Four of these are needed a year, one for each steered front wheel of a 1.1 t rover. The part joins the wheel's drive to its two kingpins and takes the steering push. One piece should serve left and right. Datum: the point where the axle line crosses the upright kingpin axis.

- Drive: seats 18 mm outboard of the kingpin axis. Flange 200 across, pilot 130, six M10 on a 176 circle. Its rear and its cable come through the middle.
- Kingpins: shoulder screws with M16 ends, on the kingpin axis, seated 125 above and below.
- Steering rod: eye 28 wide on an upright 12 mm pin, 145 behind and 99.5 above the datum. It pushes across the rover with 3.5 kN.
- Wheel load 5.4 kN in a bump, 153 outboard of the kingpin axis.
- Turns 35° each way; outdoors, with grit.

Everything here lies close to one upright plane, so a flat plate milled to outline is enough. At 36 mm thick, its middle is the kingpin axis and its face is the drive's seat. Being symmetrical through its thickness, it serves both sides.

The bump makes 5.4 kN × 153 mm = 826 N m, half of it above the axle and half below. The weakest section is beside the 130 mm bore at axle height, where a bolt hole leaves 29 mm on each side: 413 N m on 58 × 36 mm gives 33 MPa, low for 6061-T6.

No bolt hole lies on the upright axis, so the M16 threads can go 26 mm deep.

The steering arm is part of the plate. It ends in a fork with a 28.6 mm gap and two 18 mm ears, which hold the pin on both sides. Each ear takes 1.75 kN, 43 mm from the fork's root: about 19 MPa. Powder coat keeps the weather off. Bores, threads, the kingpins' seats and both faces round the drive's bolt circle are masked: 0.08 mm of coat on each wall would close the 12.1 mm pin holes to 11.94 mm, and coat under a tightened screw creeps and lets it work loose.

CAD program (OpenSCAD, mm):

```openscad
// Knuckle. The origin is the brief's datum; x points forward, y up, and z across the rover.

$fn = 96;
eps = 0.01;

PITCH = 2;   // M16, ISO 261 coarse
CLEAR = 11;  // M10, ISO 273 medium

ACTUATOR_PIN = 12;
ACTUATOR_EYE = 28;
TYRE_D = 763;
AXLE_Z = TYRE_D / 2;
DRIVE_PILOT = 130;
DRIVE_PCD = 176;
DRIVE_FLANGE_D = 200;
KNUCKLE_T = 36;
KNUCKLE_HALF = 125;
STEER_ARM = 145;
STEER_LUG = 18;
WISHBONE_Z = [376, 586];  // the suspension arms' heights above the ground; the steering rod lies midway
STEER_Z = (WISHBONE_Z[0] + WISHBONE_Z[1]) / 2;
STEER_GAP = ACTUATOR_EYE + 0.6;

r = DRIVE_FLANGE_D / 2 + 5;
arm = STEER_Z - AXLE_Z;
fork = STEER_GAP / 2 + STEER_LUG;
tip = -STEER_ARM - 18;
throat = 3 - r;

function xy(p) = [p[0], p[1]];
function unit(v) = v / norm(v);

// The points of an arc of the given radius that rounds corner p between a and b.
function rounded(a, p, b, radius) =
    let (
        u = unit(a - p),
        v = unit(b - p),
        half = acos(u * v) / 2,
        centre = p + unit(u + v) * radius / sin(half),
        from = p + u * radius / tan(half) - centre,
        start = atan2(from[1], from[0]),
        turn = (u[1] * v[0] - u[0] * v[1] > 0 ? 1 : -1) * (180 - 2 * half),
        steps = ceil(abs(turn) * $fn / 360)
    )
    [for (k = [0:steps])
        let (angle = start + turn * k / steps)
        centre + radius * [cos(angle), sin(angle)]];

// A profile through corners [x, y] or [x, y, radius].
module outline(corners) {
    n = len(corners);
    polygon([
        for (i = [0:n - 1])
            let (c = corners[i])
            each len(c) > 2
                ? rounded(xy(corners[(i + n - 1) % n]), xy(c), xy(corners[(i + 1) % n]), c[2])
                : [c]
    ]);
}

// A flat blank, half of its thickness on each side of z = 0: the same piece serves left and right.
module plate(corners, thickness) {
    linear_extrude(thickness, center = true)
        outline(corners);
}

// Blind tapped hole: the thread, and the tap drill three pitches deeper.
module tap(size, depth) {
    core = (size - PITCH) / 2;
    end = depth + 3 * PITCH;
    rotate_extrude()
        polygon([
            [0, eps], [size / 2, eps], [size / 2, -depth], [core, -depth],
            [core, -end], [0, -end - 0.6 * core]
        ]);
}

difference() {
    plate([
        [r, 45, 30],
        [50, 100, 30],
        [22, KNUCKLE_HALF],
        [-50, KNUCKLE_HALF, 30],
        [-80, arm + fork, 30],
        [tip, arm + fork],
        [tip, arm + STEER_GAP / 2],
        [throat, arm + STEER_GAP / 2, 9],
        [throat, arm - STEER_GAP / 2, 9],
        [tip, arm - STEER_GAP / 2],
        [tip, arm - fork],
        [-r - 20, arm - fork, 12],
        [-r, 20, 30],
        [-r, -45, 30],
        [-50, -100, 30],
        [-22, -KNUCKLE_HALF],
        [22, -KNUCKLE_HALF],
        [50, -100, 30],
        [r, -45, 30]
    ], KNUCKLE_T);

    // drive pilot and its bolt circle
    cylinder(d = DRIVE_PILOT, h = KNUCKLE_T + 2 * eps, center = true, $fn = 192);
    for (k = [0:5])
        rotate([0, 0, 60 * k])
            translate([DRIVE_PCD / 2, 0, 0])
                cylinder(d = CLEAR, h = KNUCKLE_T + 2 * eps, center = true);

    // tapped holes in the top and bottom edges
    for (side = [-1, 1])
        translate([0, side * KNUCKLE_HALF, 0])
            rotate([-90 * side, 0, 0])
                tap(16, 26);

    // steering pin, through both lugs of the fork
    translate([-STEER_ARM, arm, 0])
        rotate([-90, 0, 0])
            cylinder(d = ACTUATOR_PIN + 0.1, h = 2 * fork + 2 * eps, center = true);
}
```
